Fitters reach the elbow reducer's screws through a round opening in a welding robot's arm, and this cap closes it afterwards. The opening is 108 mm across, in the middle of a flat machined face 137 mm across. Around it are four M4 threads on a 121 mm circle. Nothing presses on the cap. It has to keep spatter and grinding dust out, and it comes off only for repairs. It rides on the arm, so keep it light. One per robot makes 100 a year.

A flat disc is enough, since the face is machined and nothing loads it. I laser-cut it from 2 mm aluminium 5052, tumble the edges and paint it. It weighs about 76 g, where steel would weigh 220, and unlike plastic it doesn't melt under spatter.

At 134 mm across it overlaps the opening by 13 all round and stays 1.5 inside the edge of the face, so no rim stands out to catch a sleeve. Four 4.5 holes take M4 screws, with 4 mm of metal left outside them.

The model, in CadQuery:

```python
"""Elbow cap."""

import cadquery as cq

CLEAR = {3: 3.4, 4: 4.5, 5: 5.5, 6: 6.6, 8: 9, 10: 11, 12: 13.5, 16: 17.5}  # ISO 273 medium

CAP_D = 134
CAP_T = 2
SCREW_PCD, SCREW_COUNT, SCREW_M, SCREW_START = 121, 4, 4, 45

cap = (
    cq.Workplane("XY")
    .circle(CAP_D / 2)
    .extrude(CAP_T)
    .faces(">Z")
    .workplane()
    .polarArray(SCREW_PCD / 2, SCREW_START, 360, SCREW_COUNT)
    .hole(CLEAR[SCREW_M])
)

result = cap
```
